- Holds two cameras in front of a spraying drone's body, one above the other.
- Datum: midway between two screw holes in the body's flat underside; y forward, z up. The holes are at x ±18 mm and take 2.9 mm screws.
- The body's front wall is at y 33.9 mm and rises from z 0.
- Both cameras have flat backs, which should stand at y 41 mm. Upper camera: M3 threads at x ±20, z 70 mm; 95 g, 50 mm deep. Lower camera: M3 threads at x ±20, z 12 mm; 110 g, 46 mm deep.
- Landings reach 3 g; the rotors, at up to 108 turns a second, shake it constantly, and the picture must stay steady.
- Mist of pesticides, daily rinsing.
- 300 needed a year.

One sheet angle reaches both cameras: a foot under the body and an upright in front of it. It is laser cut from 3 mm aluminium 5052-H32, bent once at 4 mm inside radius, and anodised against the spray.

At 3 g the cameras weigh 6 N, about 65 mm ahead of the foot's screws. Carried by the foot alone, that gives 0.39 N·m / 77 mm³ = 5 MPa across the screw holes, so strength is no issue; the thickness serves stiffness.

On its foot alone the bracket would be too soft. The foot's free 40 mm resist turning with 70,000 MPa × 130 mm⁴ / 40 mm = 230 N·m/rad. Cameras and upright have about 0.00094 kg·m² around the middle of that length, so they would rock at √(230 / 0.00094) / 2π = 79 Hz. The rotors run through that speed, and the picture would shake. So the upright has an ear on each side, 84 mm across both, from z 16 to 28 mm. An M3 screw through each ear at x ±36, z 22 mm, beside the 60 mm wide lower camera, ties it to the body's front wall over a 4 mm spacer, with a lock nut behind the wall. The body's designer is asked for two 3.4 mm holes in the wall to match.

What bends most is then the upright above the ears' screws: 48 mm up to the upper camera's screws, and the give of the sheet below them counts as 8 mm more. Together they resist with 70,000 MPa × 130 mm⁴ / 56 mm = 160 N·m/rad. The upper camera and the sheet behind it have about 0.00014 kg·m² around the middle of that length, so they rock at √(160 / 0.00014) / 2π = 170 Hz, well above the rotors' 108 turns a second.

The upright is 81 mm high and, but for its ears, 58 mm wide. Its rear face stands 4.1 mm from the body's wall, which leaves more than 2 mm behind the heads of the M3 camera screws. The lowest heads sit about 5 mm above the bend, on flat metal. All holes are 3.4 mm, enough to square the cameras up before tightening.

CAD program (OpenSCAD, mm):

```openscad
// Camera bracket. Here y points aft, and the brief's datum lies at y 41, z 3. The constants' y and z count from the drone's centre, its nose toward -y.

$fn = 96;
eps = 0.01;

M3_CLEAR = 3.4;
BODY_BOTTOM = -28;
NOSE_SCREWS = [[-18, -112], [18, -112]];
CAMERA_PLATE_T = 3;
CAMERA_BEND = 4;
CAMERA_Y = -153;
CAMERA_SCREWS = [[-20, 42], [20, 42]];
CUBE_SCREWS = [[-20, -16], [20, -16]];
CAMERA_FOOT = -NOSE_SCREWS[0][1] - 9;
CAMERA_PLATE_W = 58;
CAMERA_PLATE_TOP = 50;
WALL_SCREWS = [[-36, -6], [36, -6]];
CAMERA_EARS = [84, 12];  // the ears' width across both, and their height

function arc(centre, r, from, to, steps = $fn / 4) =
    [for (i = [0:steps]) let (a = from + (to - from) * i / steps) centre + r * [cos(a), sin(a)]];

// A sheet angle: its foot on z = 0 toward +y, its upright's outer face on y = 0.
module bent_angle(length, height, width, thickness, radius) {
    outer = radius + thickness;
    rotate([90, 0, 90])
        linear_extrude(width, center = true)
            polygon(concat(
                [[length, 0], [length, thickness]],
                arc([outer, outer], radius, 270, 180),
                [[thickness, height], [0, height]],
                arc([outer, outer], outer, 180, 270)
            ));
}

CAMERA_FOOT_Z = BODY_BOTTOM - CAMERA_PLATE_T;

difference() {
    union() {
        bent_angle(
            length = -CAMERA_Y - CAMERA_FOOT,
            height = CAMERA_PLATE_TOP - CAMERA_FOOT_Z,
            width = CAMERA_PLATE_W,
            thickness = CAMERA_PLATE_T,
            radius = CAMERA_BEND
        );
        // An ear on each side ties the upright to the body's front wall, so that the cameras don't rock on the foot
        translate([-CAMERA_EARS[0] / 2, 0, WALL_SCREWS[0][1] - CAMERA_FOOT_Z - CAMERA_EARS[1] / 2])
            cube([CAMERA_EARS[0], CAMERA_PLATE_T, CAMERA_EARS[1]]);
    }
    for (p = NOSE_SCREWS)
        translate([p[0], p[1] - CAMERA_Y, -eps])
            cylinder(d = M3_CLEAR, h = CAMERA_PLATE_T + 2 * eps);
    for (p = concat(CAMERA_SCREWS, CUBE_SCREWS, WALL_SCREWS))
        translate([p[0], -eps, p[1] - CAMERA_FOOT_Z])
            rotate([-90, 0, 0])
                cylinder(d = M3_CLEAR, h = CAMERA_PLATE_T + 2 * eps);
}
```
